An LED 13.5 mm square gives off about 4 W of heat in a slim spotlight, and this part carries the LED and passes the heat to the aluminium tube around it. The tube's bore is 23.4 mm and narrows to 23 mm at a shoulder 7 mm behind the LED-side face; on that face lie a 12 mm square thermal pad and a plastic holder 3.4 mm thick, fixed by two M2 x 6 screws 9 mm either side of the centre. Three wires go to the back in two silicone sleeves of 3.1 mm outside diameter, 8.7 mm either side of the centre and at right angles to the screws, and the part must stay put without any fastener that shows outside; 20,000 a year.

Heat needs metal-to-metal contact with the tube, so the seat is a solid disc of 6061-T6, turned from bar and left bare.

It is 23.45 mm across for a 23.4 mm bore. The 0.05 mm of press holds it without screws or glue and gives 500 mm² of contact (π x 23.4 x 6.8, the length between the chamfers). The 7 mm length brings it up against the tube's shoulder with the LED face at its proper place. Both rims have a 0.1 mm chamfer, enough to start the press while leaving a flat edge to meet the 0.2 mm shoulder.

Two holes are tapped M2 right through; the holder's screws reach 2.6 mm into them. The two wire holes are 3 mm, so the sleeves grip, and are countersunk to 4 mm at the back, where the wires bend away over the edge.

CAD program (CadQuery, mm):

```python
"""LED seat."""

import cadquery as cq

HOLDER_SCREW_Y = 9
SEAT_D, SEAT_L, SEAT_GRIP, SEAT_EDGE = 23.4, 7, 0.05, 0.1  # press fit H7/u6
WIRE_HOLE, WIRE_SINK, WIRE_HOLE_X = 3, 4, 8.7

seat = (
    cq.Workplane("XY")
    .circle((SEAT_D + SEAT_GRIP) / 2)
    .extrude(SEAT_L)
    .edges("%CIRCLE")
    .chamfer(SEAT_EDGE)
    .faces(">Z")
    .workplane(origin=(0, 0, SEAT_L))
    .pushPoints([(-WIRE_HOLE_X, 0), (WIRE_HOLE_X, 0)])
    .cskHole(WIRE_HOLE, WIRE_SINK, 90)
    .pushPoints([(0, -HOLDER_SCREW_Y), (0, HOLDER_SCREW_Y)])
    .hole(2)  # M2
)

result = seat
```
